- Hand lever that lowers a sprung roller away from a blade; it swings 18° down from the position given here.
- Datum: pivot axis, mid-width; x across, y horizontal toward the user, z up.
- Pivot: bushes 6.95 mm across, flange faces at x ±55.7, screw heads from ±60.7.
- Roller: flanged bearings, 10 mm outside, axis at y 29.3, z 11.6; flange faces at x ±55.7.
- Springs: M4 anchor screws at y 58.1, 68.1 or 78.2, z 26.9, 31.4 or 35.9.
- Vertical stop screws with flat tips at x ±58, y 14, z 14.9.
- Fixed plate above: underside at z 15 as far as y 16.8, then rising at 30°.
- At 6 mm of roller opening the springs resist with 4.7 N m in the middle holes and 6.5 N m in the outermost; the hand may give 50 N. Lifting: 150 N.
- Room: x ±70, y up to 120.
- 3,000 a year, no dies. Damp leather.

50 N against 4.7 N m needs a lever of at least 94 mm. The grip's middle is 103 mm from the pivot, so the hand gives 46 N with the springs in the middle holes. In the outermost holes it must give 63 N, 13 N too much. Arms of 130 mm would cure that but overrun the room; pressed straight down at the room's very end, y 120, a grip would still need 54 N. Leaving those two holes out would lose the springs' strongest position, which the brief lists. No cure lies within the brief, so the lead engineer must choose before the holes are made: give up that position or allow 63 N there.

One 304 strip, 16 × 4 mm, forms both arms and the grip. It is laser cut flat and bent twice at 5 mm inside radius, more than its thickness. Left square, the grip's edges would cut the hand that presses on them: they are rounded to 1 mm before bending. The rounding runs on round both bends and stops short of the anchor holes. The arms rise at 24°, along the line of the anchor points. Their inner faces are at x ±56, leaving 0.3 mm beside each flange for error in the bent width.

Pivot, bearing and anchor holes are made in a jig after bending, because holes cut flat would not line up across the arms.

A land on top of each arm is level in the raised position, so the stop's flat tip sits square on it. It lies 0.1 mm under the fixed plate.

The weakest section is at the bearing hole, with 2.3 and 3.7 mm left above and below. Lifting with 150 N, on top of the springs' pull, gives about 70 MPa there.

CAD program (FreeCAD, mm):

```python
"""Handle, drawn with y along its arms: turned up 24° about x, the pivot axis, it stands in the raised position."""

import FreeCAD as App
import Part
from FreeCAD import Vector

M4 = 4
BASE_T = 3
UPRIGHT_H = 47
PIVOT_Z = 35
ARM_ANGLE = 24
HANDLE_W, HANDLE_T, BEND_R = 120, 4, 5
ARM_W, ARM_TOP, TAIL, TAIL_R, REACH = 16, 6, 8, 2, 105
GRIP_FROM, GRIP_R = 92, 1  # from here on, clear of the anchor screws, the strip's edges are rounded for the hand
ROLLER_AT, ROLLER_DROP = 31.5, 1.3
ANCHOR_AT, ANCHOR_PITCH, ANCHOR_RISE = 75, 11, 1  # the three holes hold the roller up with 55, 110 and 170 N
LAND_FROM, LAND_L, LAND_H, LAND_R = 6.5, 14, 8, 1
LAND_ROOM = 0.1  # under the fixed plate, so that the stop screws set even the thinnest gap
PIVOT_HOLE_D = 7
BEARING_D = 10
LAND_Z = BASE_T + UPRIGHT_H - LAND_ROOM - PIVOT_Z

X_AXIS = Vector(1, 0, 0)


def make_outline(inset):
    width = HANDLE_W - 2 * inset
    block = Part.makeBox(width, TAIL + REACH - inset, ARM_W, Vector(-width / 2, -TAIL, ARM_TOP - ARM_W))
    corners = [e for e in block.Edges if e.BoundBox.ZLength > 1 and e.BoundBox.YMin > 0]
    return block.makeFillet(BEND_R + HANDLE_T - inset, corners)


def round_grip(strip):
    hold = Part.makeBox(2 * HANDLE_W, REACH, 2 * ARM_W, Vector(-HANDLE_W, GRIP_FROM, -ARM_W))
    # Rounded apart from the arms, as a fillet would run on along them
    grip = strip.common(hold)
    rims = [e for e in grip.Edges if e.BoundBox.ZLength < 0.01 and e.BoundBox.YMax > GRIP_FROM + 0.01]
    return grip.makeFillet(GRIP_R, rims).fuse(strip.cut(hold)).removeSplitter()


def make_land(x):
    block = Part.makeBox(HANDLE_T, LAND_L, LAND_H, Vector(x, LAND_FROM, LAND_Z - LAND_H))
    edges = [e for e in block.Edges if e.BoundBox.XLength > 1]
    return block.makeFillet(LAND_R, edges).rotated(Vector(0, 0, 0), X_AXIS, -ARM_ANGLE)


def make_hole(diameter, y, z):
    return Part.makeCylinder(diameter / 2, 2 * HANDLE_W, Vector(-HANDLE_W, y, z), X_AXIS)


lands = [make_land(x) for x in (-HANDLE_W / 2, HANDLE_W / 2 - HANDLE_T)]

holes = [make_hole(PIVOT_HOLE_D, 0, 0), make_hole(BEARING_D, ROLLER_AT, -ROLLER_DROP)]
holes += [make_hole(M4, ANCHOR_AT + i * ANCHOR_PITCH, ANCHOR_RISE) for i in (-1, 0, 1)]

handle = round_grip(make_outline(0).cut(make_outline(HANDLE_T)))
tail_edges = [e for e in handle.Edges if e.BoundBox.XLength > 1 and e.BoundBox.YMax < -TAIL + 0.01]
handle = handle.makeFillet(TAIL_R, tail_edges)
handle = handle.multiFuse(lands).cut(holes).removeSplitter()

result = handle
Part.show(result)
```
